The crank shaft of a rotary table moves the table 10° a turn. We need the ring on that shaft from which the user reads fractions of a degree.

Distances run outward along the shaft from the end of its fixed housing.

- Read to 15 minutes of arc or finer, against a line on the housing's 27 mm nose. The line runs up to the nose's end.
- Can be set to zero at any shaft angle with a hand tool, then turns with the shaft.
- Two lock nuts, 22 mm across, occupy the first 8 mm. Their M12 thread ends at 9 mm.
- Beyond that the shaft is 9.96 mm in diameter, with a groove 9 mm in diameter and 5 mm wide, centred at 18.1 mm.
- The handwheel's hub begins at 21.1 mm.
- It carries no thrust, and must not rub on the housing.
- Wet with coolant, handled with oily fingers.
- Yearly need: 1,500.

Ten degrees a turn divides into 60 lines of 10 minutes, finer than the 15 asked. On a 28 mm rim the lines stand 28 x pi / 60 = 1.5 mm apart. The rim is only 0.5 mm proud of the housing's nose, and the lines start at its edge, right beside the index line. Every sixth line is 6 mm long for a full degree, the half degrees are 4.5 mm, and the rest 3 mm. Without figures, the ten degree lines would be all alike and none marked as zero, so after a few turns the user couldn't tell which one was set. They carry the figures 0 to 9, 3 mm high, in the 7.5 mm left between these lines and the rim's chamfer. The figures are cut in straight strokes with the lines' own cutter. They stand upright to the user at the handwheel, and rise as it turns clockwise.

The lock nuts sit where the scale has to be, so the dial is hollow there. A recess 23 mm across and 9.5 mm deep clears them by 0.5 mm all round and leaves a 2.5 mm wall.

Behind the scale, a 24 mm hub holds a radial M4 set screw, 18 mm from the scale's edge. It lands in the shaft's groove, so its marks stay below the surface on which the 10 mm bore turns when the dial is zeroed.

At 21 mm long, the dial leaves 0.1 mm to the housing when it touches the handwheel's hub. With its screw slack it can slide across that gap, so the user holds it against the hub while tightening. It is turned from free-cutting steel, graduated, and plated against coolant.

The model, in FreeCAD:

```python
"""Dial. The scale's edge is on z = 0, 0.1 mm from the housing's end, and z runs outward along the shaft."""

import math
import FreeCAD as App
import Part
from FreeCAD import Vector

SMALL_EDGE = 0.3
EDGE = 0.5
NUT_ROOM_D = 23
NUT_ROOM_H = 9.5
SHAFT_D = 10
DIAL_D = 28
DIAL_L = 14
DIAL_HUB_D = 24
DIAL_HUB_L = 7
DIAL_GROOVE_W = 1
DIAL_GROOVE_D = 22
DIAL_TICKS, DIAL_TICK_L, DIAL_TICK_W = 60, (6, 3, 3, 4.5, 3, 3), 0.4
FIGURE_W, FIGURE_H, FIGURE_Z = 1.6, 3, 7.5  # to the middle of the strokes
# the strokes of 0 to 9, each between two points of a grid with the rows 012, 345 and 678
FIGURES = ("02 06 28 68", "17", "02 25 35 36 68", "02 28 35 68", "03 28 35",
           "02 03 35 58 68", "02 06 35 58 68", "02 28", "02 06 28 35 68", "02 03 28 35 68")
SET_M = 4
DIAL_SET_Z = DIAL_L + (DIAL_GROOVE_W + DIAL_HUB_L) / 2


def chamfered(corners):
    """Turns each (x, y, size) among the (x, y) corners into a chamfer."""
    points = []
    for k, (x, y, *size) in enumerate(corners):
        for u, v, *_ in (corners[k - 1], corners[(k + 1) % len(corners)]) if size else ():
            share = size[0] / math.hypot(u - x, v - y)
            points.append((x + (u - x) * share, y + (v - y) * share))
        if not size:
            points.append((x, y))
    return points


def turned(corners):
    """A solid of revolution about z, from (diameter, z) and (diameter, z, chamfer) corners."""
    points = [Vector(x, 0, z) for x, z in chamfered([(d / 2, *rest) for d, *rest in corners])]
    profile = Part.Face(Part.makePolygon(points + points[:1]))
    return profile.revolve(Vector(0, 0, 0), Vector(0, 0, 1), 360)


def tick(length, width):
    """A 90 degree vee along z, opening toward +x, its mouth on the origin."""
    points = [Vector(-width / 2, 0, 0), Vector(width / 2, -width, 0), Vector(width / 2, width, 0)]
    return Part.Face(Part.makePolygon(points + points[:1])).extrude(Vector(0, 0, length))


end = DIAL_L + DIAL_HUB_L
part = turned([(SHAFT_D, NUT_ROOM_H), (NUT_ROOM_D, NUT_ROOM_H), (NUT_ROOM_D, 0), (DIAL_D, 0), (DIAL_D, DIAL_L, EDGE), (DIAL_GROOVE_D, DIAL_L),
               (DIAL_GROOVE_D, DIAL_L + DIAL_GROOVE_W), (DIAL_HUB_D, DIAL_L + DIAL_GROOVE_W), (DIAL_HUB_D, end, EDGE), (SHAFT_D, end)])

ticks = []
for k in range(DIAL_TICKS):
    vee = tick(DIAL_TICK_L[k % len(DIAL_TICK_L)], DIAL_TICK_W).translated(Vector(DIAL_D / 2, 0, 0))
    ticks.append(vee.rotated(Vector(0, 0, 0), Vector(0, 0, 1), k * 360 / DIAL_TICKS))
part = part.cut(ticks)

figures = []  # one at each degree line, its top toward the scale's edge
for k, strokes in enumerate(FIGURES):
    for stroke in strokes.split():
        a, b = int(stroke[0]), int(stroke[1])
        across = a // 3 == b // 3
        vee = tick(FIGURE_W if across else (b - a) / 6 * FIGURE_H, DIAL_TICK_W)
        vee = vee.rotated(Vector(0, 0, 0), Vector(1, 0, 0), 90 if across else 0)
        vee = vee.translated(Vector(DIAL_D / 2, (1 - a % 3) * FIGURE_W / 2, FIGURE_Z + a // 3 * FIGURE_H / 2))
        figures.append(vee.rotated(Vector(0, 0, 0), Vector(0, 0, 1), k * 360 / len(FIGURES)))
part = part.cut(figures)

mouth = Vector(DIAL_HUB_D / 2, 0, DIAL_SET_Z)
inward = Vector(-1, 0, 0)
part = part.cut(Part.makeCylinder(SET_M / 2, DIAL_HUB_D / 2, mouth, inward))
part = part.cut(Part.makeCone(SET_M / 2 + SMALL_EDGE, SET_M / 2, SMALL_EDGE, mouth, inward))

result = part
Part.show(result)
```
